A test rover leaves the shop without its sun sensor, and the sensor's seat on the deck needs a blank until the customer fits one. The seat is flat, with four M3 threads on a rectangle of 19 x 33 mm, in a skin only 2.5 mm thick. M3 x 6 button screws, with heads 5.7 mm across, will hold it. It carries no load, but people will handle it in a dusty yard; six a year.

A blank with no load should be the simplest piece in the rover: a flat plate, laser-cut from 5052 sheet, with no second operation but tumbling for smooth edges.

It is 26 x 40 mm, so each hole lies 3.5 mm from two edges. The 5.7 mm screw heads then sit wholly on the plate, with 0.6 mm to spare. The corners have a 2 mm radius, for the hands that will touch them.

The thickness is 2 mm. A 6 mm screw then has 4 mm left below the plate, which fills all 2.5 mm of thread in the skin. The holes are 3.4 mm, the usual clearance for M3, and take up small errors between the four threads. The metal stays bare.

CAD program (build123d, mm):

```python
"""Sensor plate."""

from build123d import *

CLEAR = {2: 2.2, 2.5: 2.7, 3: 3.4, 4: 4.5}
SENSOR_PLATE_SIZE = (26, 40, 2)
SENSOR_SCREW = (9.5, 16.5)
DOWN = (Align.CENTER, Align.CENTER, Align.MAX)


def four(dx, dy, about=(0, 0)):
    return [(about[0] + i * dx, about[1] + j * dy) for i in (-1, 1) for j in (-1, 1)]


def lying(points, z, way=1):
    """Places on the level z, for holes that go in from above (1) or from below (-1)."""
    return [Location((x, y, z), (0 if way > 0 else 180, 0, 0)) for x, y in points]


def bore(places, d, depth):
    with Locations(*places):
        Cylinder(d / 2, depth, align=DOWN, mode=Mode.SUBTRACT)


def plate_outline(length, width, radius, at=(0, 0)):
    with BuildSketch() as outline:
        with Locations(at):
            RectangleRounded(length, width, radius)
    return outline.sketch


with BuildPart() as plate:
    extrude(plate_outline(*SENSOR_PLATE_SIZE[:2], 2), SENSOR_PLATE_SIZE[2])
    bore(lying(four(*SENSOR_SCREW), SENSOR_PLATE_SIZE[2]), CLEAR[3], SENSOR_PLATE_SIZE[2])

result = plate.part
```
